A booster pump for drinking water keeps its motor dry with a face seal. This part is the half that turns with the shaft. Positions count from its rear plane toward the motor.
- Shaft: 14 mm, up to 4,000 rpm. A 13.5 x 2.5 mm O-ring seals the ring to it.
- Fixed seat: a flat face 7 mm from the rear plane, 27.6 mm across, with a 15 mm bore. The ring must follow it as the faces wear.
- Spring: about 32 N (estimate), through a loose washer 21 mm across with a 14.3 mm bore, on the rear plane.
- Drive: two opposite tabs, 4 mm wide and 1.5 mm thick, inner faces 11.2 mm from the axis, reaching 6 mm from the rear plane.
- Clean cold water at 16 bar outside, air inside the running face.
- The front end turns in a 28 mm pocket.
- 20,000 a year.

The ring must keep a flat face while it rubs in plain water, so I make it of silicon carbide, pressed and fired, then lapped.

Only a nose 19 mm across stands 1 mm proud, so little area needs lapping. Against the seat's 15 mm bore it touches over a band 2 mm wide. Water closes it with 1.6 x π/4 x (19² - 14²) = 207 N at 16 bar, far more than the spring.

The bore is 14.4 mm, which leaves 0.2 mm all round for sliding along the shaft. Behind it an 18 mm recess, 3.5 mm deep, holds the O-ring: 2.5 mm of cord in a 2 mm gap is squeezed 20%. The washer shuts the recess.

Two slots 4.4 mm wide run the length of the 6 mm body and give each tab 0.2 mm a side. Their floors leave 1.9 mm of ceramic over the recess. The 26 mm outside covers the tabs and clears the pocket by 1 mm.

The model, in FreeCAD:

```python
"""Seal ring."""

import FreeCAD as App
import Part
from FreeCAD import Vector

SEAL_D = 14
SEAL_RING_D = 26
SEAL_RING_L = 7
TAB_R = 11.2
TAB_W = 4

ring = Part.makeCylinder(SEAL_RING_D / 2, SEAL_RING_L - 1)

# slots for the driver's tabs
slot_w = TAB_W + 0.4
slot = Part.makeBox(4, slot_w, SEAL_RING_L - 1, Vector(TAB_R + 1.7 - 2, -slot_w / 2, 0))
for angle in (0, 180):
    ring = ring.cut(slot.rotated(Vector(0, 0, 0), Vector(0, 0, 1), angle))

ring = ring.fuse(Part.makeCylinder(SEAL_D / 2 + 2.5, SEAL_RING_L))  # lapped nose
ring = ring.removeSplitter()
ring = ring.cut(Part.makeCylinder(SEAL_D / 2 + 0.2, SEAL_RING_L + 2, Vector(0, 0, -1)))
ring = ring.cut(Part.makeCylinder(SEAL_D / 2 + 2, 3.5 + 1, Vector(0, 0, -1)))  # O-ring recess

result = ring.removeSplitter()
Part.show(result)
```
